This wheel holds up the slack upper run of a rubber track. Sizes are in mm from the wheel's middle plane and axis.

- Track: its inner face runs 45 above the axis. Two rows of guide horns, 22 high, reach out to 28 each side at the foot and 25 at the tip. From the foot to 72 the face is free to run on.
- Fixed shaft: 28 thick in the middle, with two ball bearings 25 x 47 x 12 whose outer faces lie at 49.
- Each bearing is kept by a DIN 472 ring, 47 x 1.75. A mud seal for the same bore fills 52 to 62, and its flange stops on the wheel's end.
- Frame rails stand 70 each side, up to 18 below the axis.
- Load: about 80 N of track, taken as 1 kN with mud and bounce. Speed: 200 rpm.
- Mud and water; no greasing.
- 480 a year.

The horns decide the shape: a spool with a tread on each side of them. The treads are 90 across and run from 30 to 50. The waist between is 41 across, so a 22 mm horn has 24.5 mm to enter, and the flanks steer it.

Cut from bar, most of the metal around the waist and hub would be turned away. I cast it in ductile iron, which takes knocks from stones, with 3° draft and 4 mm fillets, then turn it and grind the bearing seats.

The hub is 124 long and 60 across at the webs, which leaves 5 mm or more of wall round the 47 mm seats. Each bearing's outer ring is pressed against a shoulder, with the ring groove outside it. The same bore runs on to the end for the seal.

The hollow waist is 31 inside. It clears the shaft by 1.5 mm and keeps a 5 mm wall.

The model, in CadQuery:

```python
"""Carrier."""

import math
import cadquery as cq

TREAD_IN, FLANK, TREAD_EDGE, WEB_T, DRAFT, CAST_R = 30, 2, 1.5, 9, 3, 4  # the flanks leave the horns 2 mm a side
BEARING_SUNK, GROOVE_PLAY, ABUTMENT, RELIEF, LEAD_IN = 13, 0.15, 4, 1.5, 1
SEAT_TIGHT = 0.015
UNDERCUT = 0.3

# A spool whose two treads straddle the guide horns, on two sealed ball bearings (ISO 15) and a fixed shaft, with DIN 472 rings and cassette seals.
d = 90
tread = 50  # from the middle plane to the treads' outer edges
rim = 5
hub_d, hub_l = 60, 124
waist_d, waist_bore = 41, 31
seat, width = 47, 12
groove, ring = 49.5, 1.75

bearing_out = hub_l / 2 - BEARING_SUNK
bearing_in = bearing_out - width
web_face = TREAD_IN - FLANK / 2 + WEB_T


def tan(degrees):
    return math.tan(math.radians(degrees))


def wheel_casting():
    """Waist, webs, rims and hub ends as cast, without the cored hole."""
    hub, end, floor = hub_d / 2, hub_l / 2, web_face
    rim_r = d / 2 - rim
    root = (waist_d / 2, TREAD_IN - FLANK)
    return (
        cq.Workplane("XZ")
        .polyline([(0, 0), (root[0], 0), root, (d / 2 - TREAD_EDGE, TREAD_IN), (d / 2, TREAD_IN + TREAD_EDGE), (d / 2, tread),
                   (rim_r, tread), (rim_r - (tread - floor) * tan(DRAFT), floor), (hub, floor), (hub - (end - floor) * tan(DRAFT), end), (0, end)])
        .close()
        .revolve(360, (0, 0, 0), (0, 1, 0))
        .edges("%CIRCLE")
        .filter(lambda e: min(abs(e.Center().z - root[1]), abs(e.Center().z - floor)) < 0.01)
        .fillet(CAST_R)
        .mirror("XY", union=True)
    )


casting = wheel_casting()
bore, end, abutment, groove_end = (seat - SEAT_TIGHT) / 2, hub_l / 2, seat / 2 - ABUTMENT, bearing_out + ring + GROOVE_PLAY
half = [(0, end), (bore + LEAD_IN, end), (bore, end - LEAD_IN), (bore, groove_end), (groove / 2, groove_end), (groove / 2, bearing_out),
        (bore, bearing_out), (bore, bearing_in + ring), (seat / 2 + UNDERCUT, bearing_in + ring), (seat / 2 + UNDERCUT, bearing_in),
        (abutment, bearing_in), (abutment, bearing_in - RELIEF), (waist_bore / 2, bearing_in - RELIEF)]
cavity = (
    cq.Workplane("XZ")
    .polyline([(r, -z) for r, z in half] + half[::-1])
    .close()
    .revolve(360, (0, 0, 0), (0, 1, 0))
)
wheel = (
    casting.edges("%CIRCLE")
    .filter(lambda e: abs(e.radius() - d / 2) + abs(abs(e.Center().z) - tread) < 0.01)
    .chamfer(TREAD_EDGE)
    .cut(cavity)
)

result = wheel
```
